Behind a robot's front panel sit a depth camera and a small speaker. Design their common mount, 60 a year.

Datum: the cabinet's centreline and the underside of a 40 mm square steel cross rail, to which the mount may be welded. Depth counts rearward from the rail's front face.
- Both units have their flat backs 4 mm deep and reach forward from there.
- Camera, 80 g: M4 threads, 8 mm deep, at ±22.5 mm, 10 mm below the rail. Its lead leaves the back on the centreline, 14 mm below.
- Speaker, 90 g: the same threads at ±30 mm, 55 mm below. Its lead leaves at the same height, on the centreline. Its box reaches 80 mm below the rail.

The camera must keep its aim while the robot drives over floor joints. Both units are fitted from the front, with their screws driven from behind.

A flat tab hanging from the rail is enough: 100 mm wide, 87 mm high, welded along its top edge. Its front face lies 4 mm behind the rail's front, where both units have their backs, so no spacers or bends are needed.

The units weigh only 170 g together; stiffness for the camera's aim matters more than strength. I use 3 mm S235. The camera's screws lie only 10 mm below the weld, where the tab can move least. The speaker hangs lower.

Four 4.5 mm holes take M4 screws from behind. A 10 mm screw leaves 7 mm in the 8 mm threads. Two 14 mm holes on the centreline let the leads pass straight back.

It is laser-cut in one go and coated with the frame.

The model, in OpenSCAD:

```openscad
// Sensor plate, drawn where it sits in the robot: x = 0 is the centreline, the rail's underside is at z = 666 and its front face at y = -435; y runs rearward.

$fn = 96;

CLEAR_4 = 4.5;
DECK_Z = 706;
DEPTH_CAMERA_Z = 660;
GRILLE_Z = 611;
FRAME_Y = 435;
TUBE = 40;
eps = 0.01;

function grid(xs, ys, z) = [for (x = xs, y = ys) [x, y, z]];

function both(value) = [-value, value];

// Holes run forward from each place, along -y.
module drill(places, d, depth) {
    for (p = places)
        translate(p)
            rotate([90, 0, 0])
                translate([0, 0, -eps])
                    cylinder(d = d, h = depth + 2 * eps);
}

module block(x0, x1, y0, y1, z0, z1) {
    translate([x0, y0, z0])
        cube([x1 - x0, y1 - y0, z1 - z0]);
}

function camera_screws(y) = grid(both(22.5), [y], DEPTH_CAMERA_Z - 4);

function speaker_screws(y) = grid(both(30), [y], GRILLE_Z);

module plate() {
    difference() {
        block(-50, 50, -FRAME_Y + 4, -FRAME_Y + 7, GRILLE_Z - 32, DECK_Z - TUBE);
        drill(concat(camera_screws(7 - FRAME_Y), speaker_screws(7 - FRAME_Y)), CLEAR_4, 3);
        drill([for (z = [GRILLE_Z, DEPTH_CAMERA_Z - 8]) [0, 7 - FRAME_Y, z]], 14, 3);
    }
}

plate();
```
